We need the earthed lid of a plasma torch: it shuts in the high voltage, holds down and keys an insulating bush, and takes the leads. From the torch axis on top of the holder (x right, y rearward), the holder spans x ±19 and y -22 to 28 with 8 mm chamfers on its front corners, and has M3 threads 8 deep at x ±11, y -15, and M4 threads at x 3 and 13, y 22.5, whose screws also hold a lead stay on the lid; the bush has 3.1 mm holes 4.2 deep at x ±9, y 0; a high-voltage plug with an M12 x 1 thread 7 mm long sits on the axis, and two M6 earth terminals with 11 mm washers go at x -13, y 7.5 and 20. The arc's return current passes through, a blocked nozzle puts 0.3 MPa on the bush's 22 mm bore, and 50 are needed a year.

Pressure under the bush is the main load: π/4 x 22² x 0.3 = 114 N, shared by two M3 and two M4 screws, which is little. The threads set the thickness. At 8 mm the plug gets its full 7 mm of M12 x 1 and the M6 terminals, on their 1 mm washers, reach 7 mm in.

The material is 6061, milled, then nickel-plated with the threads masked. Anodising would insulate the lid, and it must carry the return current and the earth.

The outline repeats the holder's 38 x 50 mm with its chamfered corners, so no step is left between them. A 1 mm chamfer runs round the top edge.

Two 3 mm dowels are pressed into the underside and stand 4 mm proud. They enter the bush and stop it turning when the electrode is tightened. The M3 heads are sunk 3.2 mm, which leaves 4.8 mm of metal under them. The M4 holes pass straight through, since those heads sit on the lead stay.

The part in CadQuery (millimetres):

```python
"""Torch cap. It shuts the high voltage into the earthed holder, holds and keys the top bush, and takes the plug, the return lead and the earth wire."""

import cadquery as cq

CLEARANCE = {2.5: 2.9, 3: 3.4, 4: 4.5, 5: 5.5, 6: 6.6}
COUNTERBORE = {3: 6, 4: 8, 5: 10, 6: 11}
TIGHT = 0.02
PAD_Z = 70
ARM_REAR = 366
CARRIAGE_T = 6
TORCH_Y = 252
HEAD_W = 38
BRACKET_T = 10
BRACKET_Y = ARM_REAR - PAD_Z - CARRIAGE_T - BRACKET_T
HOLDER_FRONT = -22
HOLDER_REAR = BRACKET_Y - TORCH_Y
HOLDER_CHAMFER = 8
TERMINAL_X = -13
TERMINAL_YS = {"earth": 7.5, "return": 20}
TERMINAL_THREAD = 6
LID_T, LID_CHAMFER = 8, 1  # the torch's cap
LID_SCREWS = [(-11, -15), (11, -15)]
LID_SUNK = 3.2
LID_DOWELS = [(-9, 0), (9, 0)]
STAY_SCREWS = [(3, 22.5), (13, 22.5)]
CONNECTOR_THREAD = 12


cap = (
    cq.Workplane("XY")
    .moveTo(0, (HOLDER_FRONT + HOLDER_REAR) / 2)
    .rect(HEAD_W, HOLDER_REAR - HOLDER_FRONT)
    .extrude(LID_T)
    .edges("|Z and <Y")
    .chamfer(HOLDER_CHAMFER)
    .faces(">Z")
    .edges()
    .chamfer(LID_CHAMFER)
)
cap = (
    cap.faces(">Z")
    .workplane(origin=(0, 0, LID_T))
    .pushPoints([(0, 0)])
    .hole(CONNECTOR_THREAD)
    .pushPoints([(TERMINAL_X, y) for y in TERMINAL_YS.values()])
    .hole(TERMINAL_THREAD)
    .pushPoints(LID_DOWELS)
    .hole(3 - TIGHT)
    .pushPoints(STAY_SCREWS)
    .hole(CLEARANCE[4])
    .pushPoints(LID_SCREWS)
    .cboreHole(CLEARANCE[3], COUNTERBORE[3], LID_SUNK)
)

result = cap
```
